This part closes the open side of a 6.2 mm wide relay socket. Positions are (from rail face, from load end) in mm; heights are from the far side face.

- Housing rim at height 5.55, with weld ridges 0.35 high that melt away as the cover goes down; nothing may pass 6.2.
- Outline follows the housing, with terminal corners at (13.4, 0), (32.8, 9.4), (52.2, 18.8), (52.2, 82.3) and (32.8, 91.7). There the housing itself is full width over the front 3 mm, and along lips 0.5 thick that run 6.5 back from each corner. So is a block under the rail, from (0, 62.7) to (3.9, 64).
- Locating pegs 0.55 high: 2.5 x 0.7 at (55.2, 28.9); 0.7 x 2.7 at (3.1, 60.4) and (48.7, 54.2).
- Seventeen more posts of the housing, 2.8 x 1.0 or 1.0 x 3.0, end level with the rim.
- Lever pin, 1.9 diameter, at (56.5, 30.8).
- Relay 5 thick, centred at height 3.1, between 34.9 and 63.3.
- Lamp, 3 diameter, through the front wall at (67.5, 68.15), height 3.1, in a notch open to this side.
- Bars and board, top at height 2.0, must stay on their seats.
- Permanent, insulating joint; flame-retardant; -40 to 70 °C; 500,000 a year.

The rim leaves 0.65 mm, so the cover is a flat plate of that thickness, moulded in PA6 V0 and welded to the housing. All openings run along the mould's pull.

- Rectangular windows take the three pegs and set the cover before welding. Nineteen further windows of the same kind pierce the plate. The housing's posts close seventeen of them from inside, with a lap of 0.1 mm all round. The other two lie over the lever, at (65.3, 32.25), and over the spring of the rail catch, at (6.4, 90).
- The plate is cut back 0.1 mm round the full-width terminal blocks, their lips and the block under the rail. A 2.1 mm hole carries the lever's pin.
- Twelve studs, 1.2 mm in diameter at the plate, reach down to height 2.1. They stop 0.1 mm above bars and board, which cannot leave their seats, yet the studs do not hold the cover off its weld.
- Beside the relay, narrow guide strips are thinned by 0.15 mm. Their face lies at 5.7, and the relay's side at 5.6.
- A tongue 3 mm wide and 0.8 mm thick fills the lamp's notch. Its end is hollowed to 3.3 mm diameter round the lens.

CAD program (CadQuery, mm):

```python
"""Cover."""

from math import cos, radians, sin
import cadquery as cq

WIDTH = 6.2
SKIN = 0.65
WALL = 0.8
DRAFT = 0.5
PLAY = 0.1
ROOM = 0.2
MID, RIM = WIDTH / 2, WIDTH - SKIN
FOOT = 6.2
RAIL_Y = 30.6
RAIL_SLOT = 1.1
HOOK_REACH = 2
BACK, SEAT_Y, SEAT_BLOCK = 3.9, 64, 1.3
STEP_X, STEP_Y, LOW_STEP, COIL_END = 19.4, 9.4, 13.4, 101.1
T12, T11, T14 = LOAD = [(LOW_STEP + i * STEP_X, i * STEP_Y, 1) for i in range(3)]
A2, A1 = COIL = [(LOW_STEP + i * STEP_X, COIL_END - i * STEP_Y, -1) for i in (1, 2)]
TERMINALS = LOAD + COIL
CAP, CAP_LENGTH, LIP, LIP_LENGTH, STEP_DEPTH, STEP_FACE = 3, 9.8, 0.5, 6.5, 15.1, 7.7
JUMPER_AT, JUMPER_SLANT, JUMPER_W = (-20.75, 9), 20, 3.5
BAY_X, BAY_Y, BAY_W, TOWER_X, GUIDE = 51.5, (34.9, 63.3), 5.2, 67.5, 0.7  # the guides are no thinner than the mould fills
BAY_Z = (MID - BAY_W / 2, MID + BAY_W / 2)
PIN_PITCH = 5.04
PIN_Z = 1.9
PINS = [36.85 + y for y in (0, PIN_PITCH, 2 * PIN_PITCH, 2 * PIN_PITCH + 11.34, 2 * PIN_PITCH + 11.34 + 3.78)]
LED_TOWER_Y = 72.8
LED_Y = 68.15
LED_D = 3
LED_HOLE = LED_D + 0.3
LEVER_TOWER_Y = 27.2
PIVOT = (56.5, 30.8)
PIVOT_D = 2.1
TOWER_R = TOWER_X - PIVOT[0]
CLIP_R = 0.7
BAR_T = 0.8
BAR_W = 3.5
BAR_Z = PIN_Z - CLIP_R
BAR_TOP = BAR_Z + BAR_T


def at(terminal, points):
    x, y, way = terminal
    return [(x + a, y + way * b) for a, b in points]


def slanted(along, across):
    """A point measured from the middle of a jumper slot's floor, along the way the comb goes in."""
    s, c = sin(radians(JUMPER_SLANT)), cos(radians(JUMPER_SLANT))
    return JUMPER_AT[0] - along * s + across * c, JUMPER_AT[1] + along * c + across * s


JUMPER_SLOT = [slanted(-3.6, -2.3), slanted(0, -JUMPER_W / 2), slanted(0, JUMPER_W / 2), slanted(-2, JUMPER_W / 2), slanted(-3.4, 2.4)]
STEP = [(-STEP_DEPTH, LIP), (0, LIP), (0, STEP_FACE)]
LOAD_END = [*at(T12, STEP), *at(T11, JUMPER_SLOT + STEP), *at(T14, JUMPER_SLOT + STEP[:2]), (T14[0], LEVER_TOWER_Y)]
BAY = [(PIVOT[0], LEVER_TOWER_Y), (PIVOT[0], BAY_Y[0]), (BAY_X, BAY_Y[0]), (BAY_X, BAY_Y[1]), (TOWER_X, BAY_Y[1]), (TOWER_X, LED_TOWER_Y)]
COIL_STEPS = [*at(A2, JUMPER_SLOT + STEP), *at(A1, JUMPER_SLOT + STEP[:2]), (A1[0], LED_TOWER_Y)][::-1]
HORN, HORN_R = [(12.4, 91.4), (12.4, 97.5), (BACK, 92.5)], 2  # the screwdriver that frees the catch levers on it
RAIL_SIDE = [(BACK, SEAT_Y), (0, SEAT_Y), (0, RAIL_Y), (-RAIL_SLOT, RAIL_Y), (-RAIL_SLOT, RAIL_Y + HOOK_REACH - 0.6),
             (-RAIL_SLOT - 0.3, RAIL_Y + HOOK_REACH), (-3.8, RAIL_Y + HOOK_REACH), (-FOOT, RAIL_Y), (-FOOT, 13)]
WINDOW_W = 0.8
WINDOW_X = 2.6
WINDOW_Y = 2.8
CAGE_WINDOW = (-14.55, 6.7)
LEVER_WINDOW, LEAF_WINDOW, PEGS = (65.3, 32.25), (6.4, 90), [(55.2, 28.9), (3.1, 60.4), (48.7, 54.2)]
WINDOWS_X = [*(at(t, [(-4.8, 2.2)])[0] for t in TERMINALS), (65.3, 72), (65.3, 64.2), LEVER_WINDOW, PEGS[0]]
WINDOWS_Y = [*(at(t, [CAGE_WINDOW])[0] for t in TERMINALS[1:]), *(at(t, [(-24.4, 4.8)])[0] for t in (T11, T14, A1)),
             (10.1, 92.6), (-3.1, 29.4), (-3.5, 10.4), LEAF_WINDOW, *PEGS[1:]]
RUN_X = WALL + ROOM
BOARD_STUDS = [(18.3, 58.3), (18.3, 75.4), (36, 56.6), (51, 70.3)]
STUDS = [*(at(t, [(-21, 18.2)])[0] for t in TERMINALS[1:]), *((37, y - 0.5) for y in PINS[:3]), (RUN_X + BAR_W / 2, 25), *BOARD_STUDS]
STUD_D = 1.2


def area(a, b, grow=0.0, height=SKIN):
    """A block on the rim between two corners."""
    return (
        cq.Workplane("XY", origin=((a[0] + b[0]) / 2, (a[1] + b[1]) / 2, RIM))
        .rect(abs(b[0] - a[0]) + 2 * grow, abs(b[1] - a[1]) + 2 * grow)
        .extrude(height)
    )


def tower_disc():
    return cq.Workplane("XY", origin=(*PIVOT, RIM)).circle(TOWER_R).extrude(SKIN)


def body_outline():
    return (
        cq.Workplane("XY", origin=(0, 0, RIM))
        .polyline(LOAD_END + BAY + COIL_STEPS + HORN + RAIL_SIDE)
        .close()
        .extrude(SKIN)
        .edges("|Z").edges(">Y")
        .fillet(HORN_R)
    )


def side_view():
    side = (
        body_outline()
        .edges("|Z")
        .edges(cq.selectors.NearestToPointSelector((TOWER_X, LED_TOWER_Y, RIM + SKIN / 2)))
        .fillet(0.4)
    )
    # lever tower
    tower = tower_disc().intersect(area((PIVOT[0], LEVER_TOWER_Y), (TOWER_X + 1, BAY_Y[0])))
    return side.union(tower)


def caps(grow=0.0):
    """Where the housing has the full width: round the screw wells and under the rail."""
    blocks = area((0, SEAT_Y - SEAT_BLOCK), (BACK, SEAT_Y), grow)
    for t, length in zip(TERMINALS, (CAP_LENGTH, CAP_LENGTH, LEVER_TOWER_Y - T14[1], CAP_LENGTH, A1[1] - LED_TOWER_Y)):
        blocks = blocks.union(area(*at(t, [(-CAP, 0), (0, length)]), grow))
        blocks = blocks.union(area(*at(t, [(-LIP_LENGTH, 0), (0, LIP)]), grow))
    return blocks


def relay_guides():
    lower = area((BAY_X, BAY_Y[0] - WALL / 2), (TOWER_X, BAY_Y[0] + GUIDE)).intersect(tower_disc())
    return lower.union(area((BAY_X, BAY_Y[1] - GUIDE), (TOWER_X, BAY_Y[1] + WALL / 2)))


# they end just clear of bars and board, and keep them on their seats
studs = (
    cq.Workplane("XY", origin=(0, 0, RIM))
    .pushPoints(STUDS)
    .circle(STUD_D / 2)
    .extrude(BAR_TOP + PLAY - RIM, taper=DRAFT)
)

# tongue that closes the LED's notch
tongue = (
    cq.Workplane("YZ", origin=(TOWER_X, 0, 0))
    .moveTo(LED_Y, (MID + 1 + RIM) / 2)
    .rect(LED_D, RIM - MID - 1)
    .extrude(-WALL)
    .moveTo(LED_Y, MID)
    .circle(LED_HOLE / 2)
    .cutBlind(-WALL)
)

cover = (
    side_view()
    .union(relay_guides())
    .cut(caps(PLAY))
    .pushPoints(WINDOWS_X).rect(WINDOW_X, WINDOW_W).cutBlind(SKIN)
    .pushPoints(WINDOWS_Y).rect(WINDOW_W, WINDOW_Y).cutBlind(SKIN)
    .pushPoints([PIVOT]).circle(PIVOT_D / 2).cutBlind(SKIN)
    .cut(area((BAY_X, BAY_Y[0]), (TOWER_X, BAY_Y[1]), height=BAY_Z[1] - RIM))
    .union(studs)
    .union(tongue)
)

result = cover
```
